A drive pinion turns under a corner of a robot carriage, where a fitter could reach it from the front or the side. Close those two sides.

- The corner is a 25 mm thick plate. From its outer front corner, the front edge runs 165 mm to an inner corner; the side edge runs 230 mm to the rear. The outer and the inner corner both have a 15 mm radius.
- M6 threads lie in these edges, 12 mm above the plate's underside: one 82 mm along the front, two at 40 and 190 mm along the side.
- The pinion reaches 101 mm below the underside. It is 108 mm across, and its axis stands 190 mm from the side edge and 115 mm behind the front edge.
- The fixed rack that it drives on begins 238 mm from the side edge, with its top 71 mm below the underside. In front of the pinion, a lubricating pinion on the same rack reaches 3.5 mm behind the line of the front edge.
- A separate floor with a rear wall 3 mm thick lies under and behind the pinion. Its lower face is 117 mm below the underside.
- A fixed cable tray passes 38 mm from the side edge.
- It comes off with a hex key.
- 60 a year.

Two walls that meet at a corner are one sheet with one fold. I use 2 mm S235, laser-cut with its holes and folded to an inner radius of 2. At this number a press tool would never pay.

The walls are 140 high. They start 2 below the plate's top and end level with the floor's lower face, 16 below the pinion. The front wall is 165 long. The side wall is 233, so that it also covers the edge of the rear wall. Being only 2 thick, the side stays 36 clear of the tray.

The front wall alone doesn't close the front. The pinion lies between 136 and 244 from the side edge, the front wall ends at 165, and a hand that reaches round its end would find the teeth 64 away. A longer wall would be caught under the plate, since the tray leaves only 36 to draw it out sideways. So I ask the carriage plate's designer for a separate 2 mm shield under the plate, 7 behind the front edge so that it clears the lubricating pinion. It runs from 155 to 233 from the side edge, 112 deep, and on over the rack to 275, there only 66 deep. It hangs by a 20 mm flange, folded to the rear, from two M6 screws, whose threads I ask for in the plate's underside. The shield overlaps the end of my front wall by 10. The model below lacks it: until it hangs there, the front is not closed, and the drive must not run.

The plate's inner corner is rounded, and its steel would foul the end of the front wall. A 26 × 26 notch at the top clears it.

Three 7 mm holes take the M6 screws, with half a millimetre all round for the fold's error. Powder coating protects the cut edges.

The part in CadQuery (millimetres):

```python
"""Pinion guard. Front and side of the guard; the origin is 117 below the plate's underside, where the lines of its front and side edges meet."""

import cadquery as cq

SHEET_HOLE = 7  # M6 through folded sheet, ISO 273 coarse
CAR_T = 25
CAR_REAR = 640
EAR_FRONT = 410
GUARD_T = 2
GUARD_H = 140
GUARD_FRONT_L = 165
GUARD_DROP = 2
GUARD_SPAN = CAR_REAR - EAR_FRONT
GUARD_NOTCH = 26  # round the carriage plate's inner corner
FLOOR_T = 3
GUARD_FRONT_SCREW, GUARD_SIDE_SCREWS = 82, (40, 190)
EDGE_Z = 12  # height of the tapped holes in the carriage plate's edges
GUARD_SCREW_Z = GUARD_H + GUARD_DROP - CAR_T + EDGE_Z


def angle_section(plane, leg, height, t):
    return plane.polyline([(0, 0), (leg, 0), (leg, t), (t, t), (t, height), (0, height)]).close()


t = GUARD_T
guard = angle_section(
    cq.Workplane("XY", origin=(-t, -t, 0)), GUARD_FRONT_L + t, GUARD_SPAN + FLOOR_T + t, t
).extrude(GUARD_H)

# The inner radius of the fold is t.
guard = guard.edges("|Z").edges(cq.selectors.NearestToPointSelector((0, 0, GUARD_H / 2))).fillet(t)
guard = guard.edges("|Z").edges(cq.selectors.NearestToPointSelector((-t, -t, GUARD_H / 2))).fillet(2 * t)

notch = (
    cq.Workplane("XY")
    .box(GUARD_NOTCH, t, GUARD_NOTCH, centered=False)
    .translate((GUARD_FRONT_L - GUARD_NOTCH, -t, GUARD_H - GUARD_NOTCH))
)
front_hole = (
    cq.Workplane("XZ")
    .pushPoints([(GUARD_FRONT_SCREW, GUARD_SCREW_Z)])
    .circle(SHEET_HOLE / 2)
    .extrude(t)
)
side_holes = (
    cq.Workplane("YZ")
    .pushPoints([(y, GUARD_SCREW_Z) for y in GUARD_SIDE_SCREWS])
    .circle(SHEET_HOLE / 2)
    .extrude(-t)
)

result = guard.cut(notch).cut(front_hole).cut(side_holes)
```
